We need the fixed half of a vertical elbow pivot, 120 a year. Heights are from the middle of the brake disc that turns below it.

The spindle runs in two taper roller bearings, 95 mm outside and 23 mm wide. Their cones have their backs at 29 and 150 mm, facing outward. A 95 × 10 mm shaft seal goes below the lower bearing. The heads of the disc's screws rise to 12 mm.

Two upright cheeks, 95 mm apart inside, are welded to the housing's side from 18 mm upward. A brake bracket is welded to the side away from the cheeks, over about 80° of the housing's round, between 42 and 55 mm. A cap 123 mm across covers the top with four M5 screws on a 110 mm circle. The forearm tips the pivot with 1.7 kN m and pulls down with 1.6 kN. Grease must stay in. The spindle's nuts need a spanner above the top.

Everything here is concentric except four screw holes, so the housing is turned from hollow bar. S355 welds to the cheeks and the bracket.

It runs from 16 to 150 mm. The foot clears the disc's screws by 4 mm, and the top ends level with the upper bearing, which leaves the nuts free for a spanner.

The cups rest on shoulders at 52 and 127 mm, formed by an 85 mm waist. The cups stand back to back, so the bearings' contact lines meet the axis about 21 mm outward from each cup's back. These points are 117 mm apart, so 1.7 kN m loads each bearing with about 14.5 kN. The lower bore continues below its bearing to take the seal.

The outside is 125 mm. That leaves 15 mm of wall, with the cap's M5 threads in its middle.

Welding the cheeks on one side would bend the bores out of line. Both 94.96 mm seats are therefore ground afterwards in one holding.

The part in build123d (millimetres):

```python
"""Elbow housing."""

import math
from collections import namedtuple
from build123d import *

PITCH = {4: 0.7, 5: 0.8, 6: 1, 8: 1.25, 10: 1.5, 12: 1.75, 16: 2, 20: 2.5}
CORE = {4: 3.3, 5: 4.2, 6: 5, 8: 6.8, 10: 8.5, 12: 10.2, 16: 14, 20: 17.5}  # tap drills
Taper = namedtuple("Taper", "name bore od width cone cup roller count angle shoulder seal nut")  # seal: width; nut: pitch, outside, height
ELBOW_BEARING = Taper("32012", 60, 95, 23, 23, 17.5, 8, 26, 16, 75, 10, (2, 80, 11))
CUP_FIT = 0.04
ELBOW_HOUSING_D, ELBOW_FOOT, ELBOW_TOP, ELBOW_SEATS, ELBOW_WAIST = 125, 16, 150, (52, 127), 85  # the nuts stand above its top
ELBOW_CAP_PCD = 110


def sin(degrees):
    return math.sin(math.radians(degrees))


def cos(degrees):
    return math.cos(math.radians(degrees))


def circle_of(count, diameter, start=0):
    """Points evenly spaced on a pitch circle."""
    return [(diameter / 2 * cos(start + 360 * k / count), diameter / 2 * sin(start + 360 * k / count)) for k in range(count)]


def half_section(*points):
    """The half section of a turned piece through corners (diameter, z), or (diameter, z, chamfer)."""
    spots, path = [Vector(p[0] / 2, p[1]) for p in points], []
    for k, (point, spot) in enumerate(zip(points, spots)):
        ways = [(spots[(k + step) % len(spots)] - spot).normalized() for step in (-1, 1)]
        path += [spot + way * point[2] for way in ways] if len(point) > 2 else [spot]
    with BuildSketch(Plane.XZ) as sketch:
        Polygon(*[(p.X, p.Y) for p in path], align=None)
    return sketch.sketch


def tapped(d, depth):
    """The room of a blind tapped hole below z = 0: thread, tap drill and drill point."""
    drilled = depth + 2.5 * PITCH[d]
    with BuildPart() as hole:
        revolve(half_section((0, 0), (d, 0), (d, -depth), (CORE[d], -depth), (CORE[d], -drilled), (0, -drilled - 0.3 * CORE[d])), Axis.Z)
    return hole.part


ELBOW_CAP_SCREWS = circle_of(4, ELBOW_CAP_PCD, 45)

od = ELBOW_BEARING.od - CUP_FIT
with BuildPart() as housing:
    revolve(half_section((od, ELBOW_FOOT, 1), (ELBOW_HOUSING_D, ELBOW_FOOT, 1), (ELBOW_HOUSING_D, ELBOW_TOP, 1), (od, ELBOW_TOP, 1), (od, ELBOW_SEATS[1]), (ELBOW_WAIST, ELBOW_SEATS[1]),
                         (ELBOW_WAIST, ELBOW_SEATS[0]), (od, ELBOW_SEATS[0])), Axis.Z)
    with Locations(*[(x, y, ELBOW_TOP) for x, y in ELBOW_CAP_SCREWS]):
        add(tapped(5, 13), mode=Mode.SUBTRACT)

result = housing.part
```
